- Shuts the back of a robot's wrist over the tail of its motor.
- Datum: the wrist's tilting axis, x forward. The flat seat lies at x −30, with four M3 threads, 7 deep, at y ±18, z ±30.
- Motor tail: 40 mm square, reaching back to x −52; its plugs and leads lie beside it.
- The wrist tilts ±120° in a fork 73 mm wide, whose floor lies at x −83 and runs into the cheeks with 22 mm corners. The cover has to come off with the wrist in place.
- A foam gasket works at a gap of 1.3 mm.
- Dust and light spatter; no load.
- Yearly need: 400.

With the wrist level, getting the cover off decides its height. It must slide back over the motor's tail before it can lift out of the fork. I make it 29 mm high, ending at x −59. Drawn back 22.5 mm, its feet just pass the tail at x −52, and its end stops about 1.5 mm short of the fork's floor. That holds in the middle only: at the fork's 22 mm corners the end, 44 mm wide, has about 0.2 mm left, which a cast fork can't promise. So tilt the wrist to 90° before taking the cover off. Its back then looks out of the fork, and screws and cover come straight off.

At its rim it is about 57 mm wide and 76 mm high, well inside the 73 mm fork. The rear edges are rounded off.

I mould it in ABS, 2.6 mm thick, because shell, bosses and counterbores then come out as one piece. A foot at each screw stands on the casting and sets the gasket's 1.3 mm gap. The M3 heads are sunk below the surface.

The part in CadQuery (millimetres):

```python
"""Wrist cover, drawn on its seat: the origin is the brief's x -30, y 0, z 0.

Here z points to the wrist's rear, x along the brief's y, and y against its z. The rim lies one gasket above z = 0.
"""

import math
import cadquery as cq

DRAFT = 1.5  # of castings and mouldings
GASKET = 1.3
COVER_WALL = 2.6
COVER_GRIP = 4
SCREW = 3
CLEAR = 3.4
HEAD = 5.5  # ISO 4762
WRIST_COVER_ROWS = [(-59, 30, 22, 4.5), (-54, 35, 26, 5), (-45, 37, 27.5, 6), (-29, 38, 28.5, 7)]  # the brief's x, half height, half width, fullness
WRIST_SEAM = -30
WRIST_SCREWS = [(y, z) for y in (-18, 18) for z in (-30, 30)]


def revolved(*outline):
    """A solid of revolution about z through (radius, z) corners."""
    return cq.Workplane("XZ").polyline(outline).close().revolve(360, (0, 0), (0, 1))


def at_screws(shape):
    """A copy of the shape at each screw."""
    solid = shape.val()
    return cq.Workplane("XY").pushPoints(WRIST_SCREWS).eachpoint(lambda place: solid.moved(place))


def quarter(half, depth, fullness, lean):
    """Thirteen evenly spaced points on a quarter of a superellipse, and their spacing."""
    turns = [k * math.pi / 400 for k in range(201)]
    rise = [math.sin(t) ** (2 / fullness) for t in turns]
    fine = [((depth - lean * r) * math.cos(t) ** (2 / fullness) if k < 200 else 0, half * r) for k, (t, r) in enumerate(zip(turns, rise))]
    run = [0]
    for a, b in zip(fine, fine[1:]):
        run.append(run[-1] + math.dist(a, b))
    between, i = [], 0
    for k in range(1, 12):
        s = run[-1] * k / 12
        while run[i + 1] <= s:
            i += 1
        between.append(tuple(a + (b - a) * (s - run[i]) / (run[i + 1] - run[i]) for a, b in zip(fine[i], fine[i + 1])))
    return [fine[0], *between, fine[-1]], run[-1] / 12


def section(z, depth, half, fullness, steep):
    """Four splines round the cover at height z, leaning in from the parting x = 0 by the draft, and by more where the depth runs steeply."""
    lean = half * math.tan(math.radians(DRAFT)) * max(1, steep / 1.25)
    points, step = quarter(half, depth, fullness, lean)
    edges = []
    for sy, sx in ((1, 1), (-1, 1), (-1, -1), (1, -1)):
        ways = [cq.Vector(sx * half, -sy * lean, 0).normalized() * step, cq.Vector(0, -sy * step, 0)]
        edges.append(cq.Edge.makeSpline([cq.Vector(sx * v, sy * u, z) for u, v in points], tangents=ways, parameters=list(range(len(points))), scale=False))
    return cq.Wire.assembleEdges(edges)


def even(rows, count):
    """Rows at even steps, on curves that pass through the given ones and never overshoot them."""
    steps = [math.hypot(b[0] - a[0], max(abs(v - u) for u, v in zip(a[1:3], b[1:3]))) for a, b in zip(rows, rows[1:])]
    rates = [[(v - u) / h for u, v in zip(a, b)] for a, b, h in zip(rows, rows[1:], steps)]
    inner = [[2 * p * q / (p + q) if p * q > 0 else 0 for p, q in zip(a, b)] for a, b in zip(rates, rates[1:])]
    slopes, out = [rates[0], *inner, rates[-1]], []
    for i in range(count):
        s, k = i * sum(steps) / (count - 1), 0
        while k < len(steps) - 1 and s > steps[k]:
            s, k = s - steps[k], k + 1
        t, h = s / steps[k], steps[k]
        out.append([(1 + 2 * t) * (1 - t) ** 2 * a + t * (1 - t) ** 2 * h * p + t * t * (3 - 2 * t) * b + t * t * (t - 1) * h * q
                    for a, b, p, q in zip(rows[k], rows[k + 1], slopes[k], slopes[k + 1])])
    return out


def wrist_skin(wall=0, count=14):
    """The smooth cover through its rows, or with wall the room inside it."""
    rows = even(WRIST_COVER_ROWS, count)
    cuts = []
    for k, (x, depth, half, fullness) in enumerate(rows):
        a, b = rows[max(k - 1, 0)], rows[min(k + 1, count - 1)]
        steep = [min(math.hypot(1, (b[i] - a[i]) / (b[0] - a[0])), 3) for i in (1, 2)]
        cuts.append(section(WRIST_SEAM - x, depth - wall * steep[0], half - wall * steep[1], fullness, steep[0]))
    return cq.Workplane(obj=cq.Solid.makeLoft(cuts))


def cover_body(wall, low, high):
    """The skin, less wall, from low to high."""
    return wrist_skin(wall).intersect(cq.Workplane("XY", origin=(0, 0, low)).rect(200, 200).extrude(high - low))


# Round each screw: the boss, its counterbore, the foot that limits the gasket's squeeze, and the hole.
sink, hole, taper = HEAD / 2 + 0.3, CLEAR / 2, 70 * math.tan(math.radians(0.7))
boss, foot = sink + SCREW / 2 - 0.2, hole + 1.5
bosses = at_screws(revolved((0, 0), (boss, 0), (boss + taper, 70), (0, 70)))
counterbores = at_screws(revolved((0, COVER_GRIP), (sink, COVER_GRIP), (sink + taper, 70), (0, 70)))
feet = at_screws(revolved((0, 0), (foot - 0.1, 0), (foot, GASKET + 0.5), (0, GASKET + 0.5)))
holes = at_screws(revolved((0, -1), (hole + 0.06 + 0.01 * COVER_GRIP, -1), (hole, COVER_GRIP + 0.5), (0, COVER_GRIP + 0.5)))

top = WRIST_SEAM - WRIST_COVER_ROWS[0][0]
room = cover_body(COVER_WALL, GASKET / 2, top - COVER_WALL)

result = (
    cover_body(0, GASKET, top + 10)
    .cut(room.cut(bosses))
    .union(feet)
    .cut(counterbores)
    .cut(holes)
)
```
